House the left reducer of a desk robot and hold its motor. Origin: axle centre at the motor's face; x rearward, y up, w outward.

Motor axis (−5.6, 8.3): pilot 6 mm, two M2 holes 8.5 mm either side along 29°, pinion 6.3 mm across from w 1.35. On the axle: 2 mm turning shaft and gears of 15.7 mm from w 2. At (−10, 0): a fixed 2 mm pin from w 1.8, with an equal gear from 4.25. The lid sits at w 9.2, its 1.7 mm screws at (−17.5, 7.5) and (7.5, −7.5).

Base bosses end at y −6, at x −22.6 and 12.6, w 4.5, and take 1.7 mm screws. The circuit board's top, y −9.2, must be held down; the board's edge lies at w −0.4 beside the case, and at w 2.2 from x 10.3 rearward. An infrared sensor, 3.6 × 2.9, stands on it at (2.6, −4.6) and reads the first gear. A 2.4 × 1.4 locating tongue enters 13.3 below the motor axis.

Wheel load 21 N; dusty floors; 3,000 a year.

The case is bearing, motor mount and dust cover at once. Acetal lets the shaft run directly in it, so no bushes are needed, and black keeps it from reflecting into the sensor.

The chamber follows the gears at a radius of 8.25 mm, 0.4 mm outside their tips. The plate is 1.4 mm thick. Bosses lengthen the shaft's 2.1 mm bore to 1.9 mm and the pin's to 2.35 mm, of which a 0.3 mm lead-in leaves at most 2.05 mm to grip, and their faces take the gears' thrust. The pin's bore is 1.98 mm, a light press.

The motor pilots in a 6.05 mm hole. One M2 screw sits in an ear beside it, the other in the chamber's floor under the idler.

Two feet stand on the base's bosses, and their holes set the drive along the axle. A leg and a lug reach down over the board. The sensor's notch is open below, so the finished drive can be lowered over the sensor. Round the sensor's head about 10 mm² stay open to the gears; there the robot's body, not the case, must keep the dust out.

The two corners without lid screws are cored out to keep the walls even.

The model, in CadQuery:

```python
"""Left gear case. z is w, outward from the motor's face."""

import math
import cadquery as cq

AXLE_Z = 15  # height above the floor, like FOOT_Z and BOARD_Z
WALL = 1.4
DRAFT = 0.6
MODULE = 0.5
SMALL = 10
LARGE = 30
TIP_D = {SMALL: 6.3, LARGE: 15.7}
CENTRES = MODULE * (SMALL + LARGE) / 2
MOTOR_ANGLE = 124
MOTOR_TURN = 29
MOTOR_AT = (CENTRES * math.cos(math.radians(MOTOR_ANGLE)), CENTRES * math.sin(math.radians(MOTOR_ANGLE)))
MOTOR_BOSS = 6
MOTOR_HOLES = 8.5
MOTOR_SCREWS = [(MOTOR_AT[0] + r * math.cos(math.radians(MOTOR_TURN)), MOTOR_AT[1] + r * math.sin(math.radians(MOTOR_TURN))) for r in (MOTOR_HOLES, -MOTOR_HOLES)]
MOTOR_SEAT = 2.2  # an M2 x 4 enters the motor by 1.8
CASE_R = 9.8
CHAMBER_R = 8.25
CASE_H = 9.2
LID_SCREWS = [(-CENTRES - 7.5, 7.5), (7.5, -7.5)]
FEET, FOOT_W, FOOT_Z, FOOT_T, FOOT_END = (-22.6, 12.6), 4.5, 9, 2, 2.5
LUG_X, LEG_W = (-19, -14), 1.8  # what holds the main board down, ahead and behind
PINION_W = 1.35
ENCODER_W = 2
IDLER_W = 4.25
PIN_W = 1.8
PIN_PRESS = 0.02
ENCODER_AT = (2.6, -4.6)
ENCODER_NOTCH = (4.2, 3.6)
RUN = 0.1
SHAFT_D = 2
KEEL_R = 13.3
TONGUE = (2.4, 1.4)
BOARD_Z, BOARD_T = 4.8, 1
BOARD_TOP = BOARD_Z + BOARD_T
SMALL_SCREW = 1.7
PILOT = 0.8


def block(x, y, z):
    """A box between two values on each axis."""
    return cq.Workplane(origin=(x[0], y[0], z[0])).box(x[1] - x[0], y[1] - y[0], z[1] - z[0], centered=False)


def pin(at, d, root, tip, draft=0):
    """A round boss or core pin along z, d across at its tip."""
    if not draft:
        return cq.Workplane(origin=(*at, root)).circle(d / 2).extrude(tip - root)
    high = abs(tip - root)
    wide = d + 2 * high * math.tan(math.radians(draft))
    along = cq.Vector(0, 0, math.copysign(1, tip - root))
    return cq.Workplane(obj=cq.Solid.makeCone(wide / 2, d / 2, high, cq.Vector(*at, root), along))


def rib(x, y, root, tip):
    """A drafted rib along z, between x and y at its tip."""
    grow = (tip - root) * math.tan(math.radians(DRAFT))
    long, wide = abs(x[1] - x[0]), abs(y[1] - y[0])
    return (
        cq.Workplane(origin=(sum(x) / 2, sum(y) / 2, root))
        .rect(long + 2 * grow, wide + 2 * grow)
        .extrude(tip - root, taper=DRAFT)
    )


def bore(at, d, start, end):
    """A bore along z with a lead-in at its start."""
    lead_in = pin(at, d, start, start + math.copysign(0.3, end - start), 35)
    return pin(at, d, start, end).union(lead_in)


def case_outline():
    return (
        cq.Sketch()
        .push([(-CENTRES / 2, 0)])
        .rect(CENTRES + 2 * CASE_R, 2 * CASE_R)
        .reset()
        .vertices()
        .fillet(2.2)
        .reset()
        .push([MOTOR_AT])
        .circle(5.2)
        .reset()
        .clean()
    )


def chamber(high):
    """The room for the gears, wider towards its open end."""
    wide = CHAMBER_R + high * math.tan(math.radians(DRAFT))
    gears = (
        cq.Workplane(origin=(-CENTRES / 2, 0, WALL))
        .slot2D(CENTRES + 2 * CHAMBER_R, 2 * CHAMBER_R)
        .workplane(offset=high)
        .slot2D(CENTRES + 2 * wide, 2 * wide)
        .loft(ruled=True)
    )
    return gears.union(pin(MOTOR_AT, 2 * 3.65, WALL + high, WALL, DRAFT))


def encoder_notch():
    """The sensor's head stands in it. It is open below, so that the drive can be lowered over the sensor."""
    (x, y), (wide, high) = ENCODER_AT, ENCODER_NOTCH
    notch = block((x - wide / 2, x + wide / 2), (-CASE_R - 1, y + high / 2), (0, WALL))
    return notch.edges("|Z and >Y").fillet(0.5)


deep, seat, board = CASE_H - WALL, FOOT_Z - AXLE_Z, BOARD_TOP - AXLE_Z

# plate, with an ear for the motor screw that lies outside the chamber
ear = cq.Workplane(origin=(*MOTOR_AT, 0)).slot2D(2 * MOTOR_HOLES + 5.6, 5.6, MOTOR_TURN).extrude(WALL)
walls = cq.Workplane(origin=(0, 0, WALL)).placeSketch(case_outline()).extrude(deep, taper=DRAFT)
case = cq.Workplane().placeSketch(case_outline()).extrude(WALL).union(ear).union(walls).cut(chamber(deep))

for x, root in zip(FEET, (-CENTRES - CASE_R + 0.5, CASE_R - 0.5)):  # a foot at each end; their holes set the drive along the axle
    foot = rib((x + math.copysign(FOOT_END, x), root), (seat + 0.05, seat + FOOT_T - 0.05), 0, FOOT_W + FOOT_END)
    hole = (
        cq.Workplane("XZ", origin=(x, seat + FOOT_T / 2, FOOT_W))
        .circle(SMALL_SCREW / 2 + 0.1)
        .extrude((FOOT_T + 1) / 2, both=True)
    )
    case = case.union(foot).cut(hole)

case = (
    case
    .union(block((CASE_R - 2, FEET[1] + FOOT_END), (board, seat + 0.5), (0, LEG_W)))  # leg: clamps the board on the base, behind the case
    .union(block(LUG_X, (board + 0.25, board + 1.6), (-1.4, 0)))  # lug: 0.25 above the board, keeps it from lifting
    .union(pin((0, 0), 3.7, WALL, ENCODER_W - 0.1))  # thrust face, inside the ring of film on the first gear that the sensor reads
    .union(pin((-CENTRES, 0), 3.9, WALL, IDLER_W - 0.1))
    .cut(bore((0, 0), SHAFT_D + RUN, ENCODER_W - 0.1, 0))
    .cut(bore((-CENTRES, 0), SHAFT_D - PIN_PRESS, IDLER_W - 0.1, PIN_W))
    .cut(pin(MOTOR_AT, MOTOR_BOSS + 0.05, 0, WALL))
    .cut(pin(MOTOR_AT, TIP_D[SMALL] + 0.7, WALL, PINION_W - 0.35))
)

for at in MOTOR_SCREWS:
    case = case.union(pin(at, 4.2, WALL, MOTOR_SEAT)).cut(pin(at, 2.3, 0, MOTOR_SEAT))

for x, y in LID_SCREWS:
    case = case.cut(pin((x, y), PILOT * SMALL_SCREW, CASE_H, LEG_W))
    case = case.cut(pin((x, -y), 1.9, CASE_H, WALL, DRAFT))  # cores out the free corner

# takes the locating tongue
slot = (
    cq.Workplane(origin=(MOTOR_AT[0], MOTOR_AT[1] - KEEL_R, 0))
    .rect(TONGUE[0] + RUN, TONGUE[1] + RUN)
    .extrude(WALL)
)
case = case.cut(slot).cut(encoder_notch())

result = case
```
